Where a micro servo's lead leaves the case, a pull of 10 N must stop at the case and not at the solder joints. x and z are the case's coordinates, mm.
- Lead: three PVC cores Ø0.9, side by side at 0.92 pitch. It descends toward +x at 50° to the floor, and its middle passes x 7.5, z 0.7.
- Case floor: aluminium, z 2.7 to 3.1. Slot x 4.2 to 7.9, 4.0 wide, corners R0.55.
- Inside: walls 5.6 apart, end wall at x 8.3, corners R1.05; the cores bend toward the board from z 3.5 up.
- The lead is soldered first, and then the case is brought up over it, so this part must enter the slot from inside.
- Keep dust out of the slot.
- One per servo, 20,000 a year.

The part must be soft enough to pass its own slot and must hold the lead without a clamp. TPU of Shore 70A, injection moulded onto the lead, does both: it bonds to the PVC over about 6.5 × 3.9 = 25 mm², so 10 N gives 0.4 MPa.

The neck fills the slot exactly and closes it to dust. Inside, a flange 0.6 thick lies on the floor all round and takes the pull. It overlaps by 0.6, but only by 0.35 at the end wall, where there is no more room. Outside, a bead 0.3 wider than the slot keeps the part from slipping back. Its lower edge is chamfered, so that it squeezes through when the lead is drawn. At the +x end the body itself reaches 0.8 beyond the slot, to x 8.7. The lead is therefore drawn square to the floor at first: tilted like this, the body measures 3.4 across that toe and passes the slot's 3.7, and the toe then swings under the edge.

Below, the body tapers round the sloping lead, with rounded edges and 0.63 of rubber beside the outer cores. The shape is symmetrical about the lead's middle plane, where the mould parts.

The model, in build123d:

```python
"""Strain relief. Shore 70A, moulded onto the lead, to whose PVC it bonds. Flange and bead grip the shell's floor between them; the origin is the middle of its mouth."""

import math
from build123d import *

CASE_W = 7
WALL = 0.4
EDGE = 0.1
STEP_Z = 2.7  # underside of the shallow end
ROOM_R = 1.05
CORE_D = 0.9
CORE_PITCH = 0.92
LEAD_SLOPE = 50
MOUTH_X, MOUTH_Z = 7.5, 0.7  # where the lead leaves the strain relief
RELIEF_W, RELIEF_WALL, RELIEF_END_X, RELIEF_R = 4, 0.7, 8.7, 0.4
LEAD_W = 2 * CORE_PITCH + CORE_D
SLOT_X0, SLOT_X1, SLOT_R = 4.2, 7.9, 0.55  # the slot in the shell
FLANGE, FLANGE_T, FLANGE_X1 = 0.6, 0.6, 8.25  # lies on the shell's floor all round the slot, and takes a pull on the lead
BEAD, BEAD_T = 0.3, 0.6  # snaps out under the shell, all round the slot


def level(z):
    return Plane.XY.offset(z)


def polar(radius, degrees):
    return radius * math.cos(math.radians(degrees)), radius * math.sin(math.radians(degrees))


def rounded_outline(corners):
    """A face through the corners (x, y, radius)."""
    with BuildSketch() as outline:
        Polygon(*[c[:2] for c in corners], align=None)
        for x, y, radius in corners:
            if radius:
                fillet(outline.vertices().sort_by_distance((x, y, 0))[0], radius)
    return outline.sketch


def span(x0, x1, width, radius=0):
    """A rectangle on the centre line, from x0 to x1."""
    return rounded_outline([(x, j * width / 2, radius) for x, j in ((x0, -1), (x1, -1), (x1, 1), (x0, 1))])


def passage_plane():
    """Across the lead at the mouth of the strain relief, its normal along the way out."""
    run, fall = polar(1, LEAD_SLOPE)
    return Plane(origin=(0, 0, 0), x_dir=(0, 1, 0), z_dir=(run, 0, -fall))


under, x0, x1, end = STEP_Z - MOUTH_Z, SLOT_X0 - MOUTH_X, SLOT_X1 - MOUTH_X, RELIEF_END_X - MOUTH_X
chin = polar(CORE_D / 2 + RELIEF_WALL, -90 - LEAD_SLOPE)
side = rounded_outline([(x0, under, 0), (*chin, RELIEF_WALL), (end, end * chin[1] / chin[0], RELIEF_WALL), (end, under, 0)])
with BuildPart() as bead:
    extrude(level(under) * span(x0 - BEAD, x1 + BEAD, RELIEF_W + 2 * BEAD, SLOT_R + BEAD), BEAD_T, dir=(0, 0, -1))
    chamfer(bead.edges().group_by(Axis.Z)[0], BEAD)
with BuildPart() as relief:
    extrude(Plane.XZ * side, RELIEF_W / 2, both=True)
    fillet(relief.edges().filter_by(Axis.Y, reverse=True).filter_by_position(Axis.Z, -under, under - EDGE), RELIEF_R)
    add(bead.part)
    extrude(level(under) * span(x0, x1, RELIEF_W, SLOT_R), WALL, dir=(0, 0, 1))
    extrude(level(under + WALL) * span(x0 - FLANGE, FLANGE_X1 - MOUTH_X, RELIEF_W + 2 * FLANGE, ROOM_R), FLANGE_T, dir=(0, 0, 1))
    with BuildSketch(passage_plane()):
        SlotOverall(LEAD_W, CORE_D)
    extrude(amount=CASE_W, both=True, mode=Mode.SUBTRACT)

result = relief.part
```
